The rotor of a micro motor runs in two equal bearings, one at each end.
- Shaft: 1.0 mm, hardened and ground, up to 31,900 rpm both ways.
- Seats: 3.00 mm in a steel housing at the front, 2.98 mm in a glass-filled nylon cap at the rear. One bearing must suit both.
- Measured from each seat's floor, a thrust washer on the rotor stands at 1.45 mm. The rotor needs 0.1 mm of float there.
- Load at the front, the heavier end: about 1 N steady, 3.8 N at stall.
- The housing may reach 100 °C.
- No oiling after assembly.
- One million pieces a year, at very low cost.

High speed, a light load and no service point to a porous bush that holds its own oil. Ball bearings would cost far more at a million a year. I press it from bronze powder, sinter it, size it on a pin and fill it with oil.

At 1 N the pressure is 1 / (1.0 x 1.35) = 0.7 MPa. With 1.67 m/s at the shaft's surface that makes about 1.2 MPa m/s, which oil-filled bronze can carry.

The length of 1.35 mm leaves the rotor its 0.1 mm of float. The outside is 3.02 mm: 0.02 tight in steel and 0.04 in the nylon, which gives more. The bore is 1.03 mm. Both outer edges have a 0.1 mm chamfer, so the bush can go in either way round. A plain tube also suits the powder press.

CAD program (CadQuery, mm):

```python
"""Rotor bearing."""

import cadquery as cq

LEAD_IN = 0.1
BEARING_D = 3.02
BEARING_BORE = 1.03
BEARING_L = 1.35


result = (
    cq.Workplane("XY")
    .circle(BEARING_D / 2)
    .extrude(BEARING_L)
    .faces("<Z or >Z")
    .edges()
    .chamfer(LEAD_IN)
    .faces(">Z")
    .workplane(origin=(0, 0, BEARING_L))
    .hole(BEARING_BORE)
)
```
